- Bottom of a robot arm's wrist; holds the drive and bearing of the rotating tool.
- Datum: tool axis on the lower face; X right and Y up as seen from below, Z the height above that face.
- Roll reducer seats at Z 23: body 29 mm, four M3 on a 35 mm circle, at 45°. Peak torque 3.3 N m.
- Tool shaft, 20 mm, runs in a bearing 32 × 7 mm, flush with the lower face.
- The shaft's set screw, at Z 15.5, must be reached from +Y; a 4 mm zeroing pin enters from +X at the same height.
- Wrist plate stands at Y 49, with screw holes for M4 at X 0 and ±28, Z 5.
- Cover walls: X ±41, Y -42. M3 screws through them at Y -34 and 41 (left), -13 (right), all at Z 5.
- Cable clamp, M4: (-19, -35).
- Pushes at the fingertips, 162 mm below: 51 N along X; along Y 121 N with the arm stretched out, and more when it is folded.
- 20 a year.

Reducer and bearing share one shaft, so their seats must be in line. I mill the floor from solid 6061 and bore both in one set-up: 29 mm for the reducer, then 31.98 mm, 7 mm deep, for a light press on the bearing. The step between them leaves a 1.5 mm shoulder.

The floor itself is 10 mm thick, which leaves 3 mm either side of the M4 threads in its edge. A boss, 37 mm square and 13 mm high, lifts the reducer to its seat. A 5 mm hole in the boss's side lets a key reach the set screw, and a reamed 4 mm hole takes the zeroing pin.

With the arm stretched out, the push along Y pries at the wrist plate with 121 × 0.167 = 20 N m. Over the 5 mm from screws to edge, that is 1.35 kN on each of three M4. The folded arm is to be tested. The edges stay 0.3 mm inside the cover.

CAD program (build123d, mm):

```python
"""Wrist floor. The origin is on the tool axis, 54 mm above the lower face, and Z points down; X and Y are the brief's."""

import math
from collections import namedtuple
from build123d import *

SHOULDER_AT = (2, 10, 267)
UPPER_ARM_L, FOREARM_L = 220, 215
TOOL_Z = 13  # the tool axis, measured across the arm
ARM_ANGLE, FOREARM_ANGLE, WRIST_ANGLE = 105, 0, 15  # each link from level
FOOT_SCREW_L, FOOT_T = 16, 10
GROUND = Pos(0, 0, FOOT_SCREW_L - FOOT_T)  # the top of the bench, which the foot screws enter
FLIP = Rot(180, 0, 0)
TURRET = GROUND * Pos(SHOULDER_AT) * Location(Plane.YZ)
UPPER = TURRET * Rot(0, 0, ARM_ANGLE)
ELBOW = UPPER * Pos(UPPER_ARM_L, 0, 0)
FORE = ELBOW * Rot(0, 0, FOREARM_ANGLE - ARM_ANGLE)
WRIST = FORE * Pos(FOREARM_L, 0, 0) * Rot(0, 0, WRIST_ANGLE - FOREARM_ANGLE)
TOOL = WRIST * Pos(0, 0, TOOL_Z) * Rot(90, 0, 0)


def polar(r, angle, centre=(0, 0)):
    return (centre[0] + r * math.cos(math.radians(angle)), centre[1] + r * math.sin(math.radians(angle)))


def bolt_circle(d, count, first=0, centre=(0, 0)):
    return [polar(d / 2, first + 360 * k / count, centre) for k in range(count)]


def grid(xs, ys, centre=(0, 0)):
    return [(centre[0] + x, centre[1] + y) for x in xs for y in ys]


def on_top(points, z):
    """Places on a face that looks along +Z."""
    return [Pos(x, y, z) for x, y in points]


def under(points, z):
    """Places on a face that looks along -Z."""
    return [Pos(x, y, z) * FLIP for x, y in points]


def side(x, y, z, angle):
    """A place on an edge that looks outward at that angle."""
    return Pos(x, y, z) * Rot(0, 0, angle) * Rot(0, 90, 0)


def sunk(places, depth):
    return [place * Pos(0, 0, -depth) for place in places]


PITCH = {2.5: 0.45, 3: 0.5, 4: 0.7, 5: 0.8, 6: 1.0}
RUN_OUT = 3  # pitches of drilled hole under a blind thread
DRILL_POINT = 140
LEAD_IN = 0.5
TIGHT = 0.01
WALL = 3
RIM_THREAD = 7
Bolts = namedtuple("Bolts", "circle count m first")
Gear = namedtuple("Gear", "flange_d flange_t body_d body_l spigot_d spigot_l boss_d boss_l cup_d input_d case output")
ROLL_GEAR = Gear(31, 20, 29, 3, 26, 1.5, 14, 1, 20, 4, Bolts(35, 4, 3, 45), Bolts(0, 1, 4, 0))  # size 8, square, with a shaft
Bearing = namedtuple("Bearing", "bore outside width inner_ring outer_ring")
TOOL_BEARING = Bearing(20, 32, 7, 23.8, 24.4)


def bolts(pattern, centre=(0, 0)):
    return bolt_circle(pattern.circle, pattern.count, pattern.first, centre)


COVER_GAP = 0.3
BLOCK_THREAD = 10
WRIST_HALF = 44
WRIST_BOTTOM = -54
WRIST_SIDE = -32
WRIST_SEAT, FLOOR_T, FLOOR_REBATE, FLOOR_SCREW_X = 60, 10, 2, (-28, 0, 28)
FLOOR_HALF, FLOOR_MID = WRIST_HALF - WALL - COVER_GAP, WRIST_BOTTOM + FLOOR_T / 2
FLOOR_SCREWS = grid(FLOOR_SCREW_X, [FLOOR_MID])
WRIST_FLOOR_RIM = [side(-WRIST_HALF, FLOOR_MID, z, 180) for z in (-21, 54)] + [side(WRIST_HALF, FLOOR_MID, 0, 0)]
IN_TOOL = TOOL.inverse() * WRIST
FLOOR_CLAMP = side(-19, WRIST_BOTTOM + FLOOR_T, -22, 90) * Rot(0, 0, 120)
ROLL_SEAT, ROLL_BOSS_W, ROLL_THREAD, HUB_SCREW_Z = 31, 37, 9, 38.5  # along the tool
FLOOR_Z = (-WRIST_BOTTOM - FLOOR_T, -WRIST_BOTTOM)
FLOOR_Y = (WRIST_SIDE + WALL + COVER_GAP - TOOL_Z, WRIST_SEAT + FLOOR_REBATE - TOOL_Z)
TOOL_SEAT_D = TOOL_BEARING.outside - 2 * TIGHT
KEY_HOLE, KEY_HOLE_D = side(0, ROLL_BOSS_W / 2, HUB_SCREW_Z, 90), 5  # for the set screw of the tool shaft
SQUARE_R = 3
ZERO_D = 4
ROLL_ZEROS = [side(across / 2, 0, HUB_SCREW_Z, 0) for across in (ROLL_BOSS_W, TOOL_BEARING.bore)]  # in the wrist's floor and in the tool shaft


def slab(sketch, z0, z1, mode=Mode.ADD):
    extrude(Pos(0, 0, z0) * sketch, z1 - z0, dir=(0, 0, 1), mode=mode)


def holes(places, d, depth):
    with Locations(*places):
        Cylinder(d / 2, depth, align=(Align.CENTER, Align.CENTER, Align.MAX), mode=Mode.SUBTRACT)


def point_length(d):
    return d / 2 / math.tan(math.radians(DRILL_POINT / 2))


def blind_holes(places, d, depth):
    holes(places, d, depth)
    with Locations(*sunk(places, depth)):
        Cone(0, d / 2, point_length(d), align=(Align.CENTER, Align.CENTER, Align.MAX), mode=Mode.SUBTRACT)


def tap_drill(m, pitch=None):
    return round(m - (pitch or PITCH[m]), 2)


def blind_threads(places, m, depth):
    holes(places, m, depth)
    blind_holes(places, tap_drill(m), depth + RUN_OUT * PITCH[m])


def lead_ins(places, d, size=LEAD_IN):
    with Locations(*places):
        Cone(d / 2, d / 2 + size, size, align=(Align.CENTER, Align.CENTER, Align.MAX), mode=Mode.SUBTRACT)


def seats(places, d, depth):
    holes(places, d, depth)
    lead_ins(places, d)


def strip(x0, x1, y0, y1, radius=0.0, mode=Mode.ADD):
    with Locations(((x0 + x1) / 2, (y0 + y1) / 2)):
        RectangleRounded(x1 - x0, y1 - y0, radius, mode=mode) if radius else Rectangle(x1 - x0, y1 - y0, mode=mode)


def rounded_box(w, h, radius):
    with BuildSketch() as s:
        RectangleRounded(w, h, radius)
    return s.sketch


CENTRE = [(0, 0)]


def floor_outline():
    with BuildSketch() as s:
        strip(-FLOOR_HALF, FLOOR_HALF, *FLOOR_Y)
    return s.sketch


FLOOR_EDGE_HOLES = [IN_TOOL * place for place in on_top(FLOOR_SCREWS, WRIST_SEAT + FLOOR_REBATE)]
FLOOR_RIM = [IN_TOOL * place for place in sunk(WRIST_FLOOR_RIM, WALL + COVER_GAP)]

with BuildPart() as p:
    slab(floor_outline(), *FLOOR_Z)
    slab(rounded_box(ROLL_BOSS_W, ROLL_BOSS_W, SQUARE_R), ROLL_SEAT, FLOOR_Z[0])
    seats(under(CENTRE, ROLL_SEAT), ROLL_GEAR.body_d, FLOOR_Z[1] - ROLL_SEAT)
    seats(on_top(CENTRE, FLOOR_Z[1]), TOOL_SEAT_D, TOOL_BEARING.width)
    blind_threads(under(bolts(ROLL_GEAR.case), ROLL_SEAT), 3, ROLL_THREAD)
    holes([KEY_HOLE], KEY_HOLE_D, 6)
    seats(ROLL_ZEROS[:1], ZERO_D, 6)
    holes([IN_TOOL * FLOOR_CLAMP], 4, FLOOR_T)
    blind_threads(FLOOR_EDGE_HOLES, 4, BLOCK_THREAD)
    blind_threads(FLOOR_RIM, 3, RIM_THREAD)

result = p.part
```
